At each end of a robot's upper arm, coupling screws sit in an open groove. Please design the cover for it: sealed to IP54, smooth to the touch, and out of the way when a spanner has to get in.

Distances run along the arm from the joint's centre. The joint's port ends at 68, Ø115, with a foam seal on it that works at 1 mm thick. A flange of Ø109.8 stands up to 69.5, its screw heads to 73.1 within Ø108. The spanner needs the space up to 77. Then comes a shoulder, Ø100, from 77 to 83, whose end face may be threaded. From 83 on there is the arm's tube, Ø86, with an O-ring of 2 mm cord at 94.5 in a groove of Ø83.2. The cover can be put on before the flange is fitted.

It carries no load but knocks. 6,000 a year.

One closed ring that slides up the tube leaves no split line to seal, so I mould it in PC-ABS, which stands knocks. Walls are 3 at the skirt, 1.9 abreast of the shoulder's end face, and 4 at their thickest, by the mouth. Between the screw heads' pockets and the tube they are 1.6.

The skirt starts at 69, which leaves the foam its 1 mm, and is Ø117 outside. An arc of 36 radius leads from it to a neck of Ø93 at 96. Inside, the room follows the shoulder and clears the screw heads. The mouth is about 86.4 wide: it slides on the tube and presses the 2 mm cord to 1.6, a squeeze of 20%.

Eight M2 screws hold it down on the shoulder's face at 83, in bosses with 2.5 of plastic under the heads. Their holes lead inside, so each head needs a nylon sealing washer, 0.5 thick and Ø3.8, to keep the cover at IP54. The bosses stay at least 0.7 clear of the tube, so they slide along it too. The screws must go in without threadlocker, which cracks PC-ABS.

CAD program (build123d, mm):

```python
"""Collar. Slides up the tube for the spanner. Screwed down, it seals on an O-ring at its mouth and on foam under its skirt."""

import math
from collections import namedtuple
from build123d import *

def two_sizes(**table):
    return [namedtuple("Size", table)(*column) for column in zip(*table.values())]


LARGE, SMALL = two_sizes(
    name=("Large", "Small"),
    r=(58.5, 39), neck=(57.5, 38), blend=(3, 2.5),  # barrel, side port, fillet between them
    front=(-64.5, -46.5), rim=(46.5, 31), top=(80, 62),  # housing's front, middle of its slanted rim, cap's top
    arch=(33, 19), crown=(5, 3), lid=(4, 2.2),  # height of the arched relief, cap's edge radius and top wall
    port=(68, 48.5), floor=(63, 41.5), window=(16, 12),  # side port's end, its floor, width of its wire window
    face=(-77.5, -61), flange_r=(55, 36), flange_t=(6.5, 8.5), slide_r=(56, 36.7),  # output flange, and the ring that slides over its screws
    bolt=(4, 3), bolts=(12, 10), bolt_r=(49.5, 31.5), bolt_length=(14, 14), eye=(8.6, 6.8), twist=(8, 10),  # keyhole coupling
    bolt_washer=((8, 0.8), (6, 0.5)), link_t=(6.5, 8), head_room=(7.5, 5),  # captive washers; flanges of the links, and the spanner's room behind them
    gear_r=(55, 35), spline_r=(42.5, 25), race_r=(45.5, 27), flex_r=(31.5, 18), hat_r=(40, 24),  # strain wave gear, sizes 25 and 14
    gear_out=(-70.5, -55.5), gear_ring=(-60, -43.5), gear_back=(-36.5, -33), cam=(10, 6),  # its faces and its cam's width
    gear_bolt_r=(51, 32), gear_bolts=(12, 8), gear_screw=(30, 16), bulkhead=(6.5, 5.5),
    out_r=(38.5, 22), out_pairs=(8, 4), out_spread=(22.5, 30), out_screw=(12, 8),  # screws from the flange into the gear
    disc_r=(18, 13), tube_d=(15, 10), bundle=(3.6, 2.4), grommet_hole=(8, 6),  # flange of the wire tube, the tube, the bore that grips its four wires
    hub_r=(11.5, 7), pilot_wall=(1.2, 2),  # that flange's hub; the output flange's wall round the gear
    tube_seal=((15, 24, 5), (10, 14, 3)), face_ring=(66, 37), hub_ring=(21, 12),  # lip seal in the cam; bores of the O-rings at the gear's face and on that hub
    carrier_r=(45, 27), carrier_t=(4, 3), seal=((25, 32, 4), (15, 21, 3)),
    bearing=((25, 37, 7), (15, 24, 5)), rear_bearing=(6.5, 3), shaft_bore=(19, 11), rotor_bore=(28, 17),
    tube_bearing=((15, 21, 4), (10, 15, 4)), bearing_flange=(22.5, 16.5),  # flanged bearing at the output encoder
    keyway=((5, 1.5), (3, 0.7)),  # width and depth of the brake's keyways
    stator_r=(42.5, 25), air_gap_r=(26, 15), stack=((-20, 5), (-18, 0)), winding=(6, 4),  # frameless motor
    deck=(18, 12), deck_t=(5, 4), pin_r=(29, 22), ring_r=(20, 13),  # motor's rear wall, brake pin, encoder rings
    cup_r=(35.5, 24.5), washer_r=(20, 12), tooth=((10, 4), (6, 3)),  # inside of the encoder carrier; slip clutch; brake plate's teeth at root and tip
    post_r=(48, 30.5), posts=((45, 135, 225, 315), (60, 180, 300)), lower_post=(30, 28), upper_post=(20, 12),
    board=(51, 42), board_r=(53, 34.3), grommet_r=(43, 27.5), motor_way=(163, 140), brake_way=(22, 40),
    rated=(140, 14), peak=(204, 36), speed=(220, 230),  # the gears' limits for mean and repeated peak torque, N m; degrees a second
    wave=((0.5, 4.1, 215), (0.25, 3.4, 80)),  # the bearings' wave spring: strip, free height, N as fitted
    disc=((0.8, 2, 1.2, 585), (0.4, 1, 0.6, 100)),  # the clutch's disc spring: sheet, free and fitted height, N as fitted
    circlip=((22.9, 1.2), (13.4, 1)),  # DIN 471 groove and ring
)
UPPER_R = 43
UPPER_START = 83
COLLAR_TOP, COLLAR_SCREW_R, COLLAR_SEAT = 96, 47.5, 85.5
SKIRT_GAP = 1
CLEAR = {2: 2.4, 2.5: 2.9, 3: 3.4, 4: 4.5, 6: 6.6, 8: 9}
UP, DOWN = (Align.CENTER, Align.CENTER, Align.MIN), (Align.CENTER, Align.CENTER, Align.MAX)


def polar(r, angle, z=0):
    return r * math.cos(math.radians(angle)), r * math.sin(math.radians(angle)), z


def spaced(count, first=0):
    return [first + 360 * k / count for k in range(count)]


def paired(pairs, spread):
    return [middle + side * spread / 2 for middle in spaced(pairs) for side in (-1, 1)]


def ring_of(r, angles, z=0):
    return [Pos(*polar(r, angle, z)) for angle in angles]


def chamfered(corners):
    """(r, z) corners of a turned section; a third number chamfers that corner."""
    points = []
    for before, corner, after in zip(corners[-1:] + corners, corners, corners[1:] + corners[:1]):
        here = Vector(corner[:2])
        ends = [here + (Vector(other[:2]) - here).normalized() * corner[2] for other in (before, after)] if len(corner) > 2 else [here]
        points += [(end.X, end.Y) for end in ends]
    return points


def section(corners):
    with BuildSketch(Plane.XZ) as sketch:
        with BuildLine():
            Polyline(chamfered(corners), close=True)
        make_face()
    return sketch.sketch


def drill(places, d, depth):
    with Locations(*places):
        Cylinder(d / 2, depth, align=DOWN, mode=Mode.SUBTRACT)


COLLAR_SCREWS = paired(4, 30)  # they go in dry, with a nylon patch on the thread, to spare the PC-ABS
COLLAR_FOOT = LARGE.port + SKIRT_GAP


def collar_room():
    with BuildPart() as room:
        revolve(section([(0, COLLAR_FOOT), (LARGE.r - 3, COLLAR_FOOT), (LARGE.r - 3.3, LARGE.port + 8), (COLLAR_SCREW_R + 2.8, UPPER_START),
                         (UPPER_R + 3.3, UPPER_START + 6), (UPPER_R + 0.23, COLLAR_TOP - 3), (UPPER_R + 0.17, COLLAR_TOP), (0, COLLAR_TOP)]))
        with Locations(*ring_of(COLLAR_SCREW_R + 0.3, COLLAR_SCREWS, UPPER_START)):
            Cone(3.9, 4.1, COLLAR_TOP - UPPER_START - 1, align=UP, mode=Mode.SUBTRACT)
    return room.part


skirt, neck = (LARGE.r - 0.3, LARGE.port + 9), (UPPER_R + 3.5, COLLAR_TOP)
with BuildPart() as collar:
    with BuildSketch(Plane.XZ):
        with BuildLine():
            Polyline(skirt, (LARGE.r, COLLAR_FOOT), (0, COLLAR_FOOT), (0, COLLAR_TOP), neck)
            RadiusArc(skirt, neck, 36)
        make_face()
    revolve()
    add(collar_room(), mode=Mode.SUBTRACT)
    with Locations(*ring_of(COLLAR_SCREW_R + 0.3, COLLAR_SCREWS, COLLAR_SEAT)):
        Cone(2.35, 2.5, COLLAR_TOP - COLLAR_SEAT, align=UP, mode=Mode.SUBTRACT)
    drill(ring_of(COLLAR_SCREW_R, COLLAR_SCREWS, COLLAR_SEAT), CLEAR[2], COLLAR_SEAT - UPPER_START)

result = collar.part
```
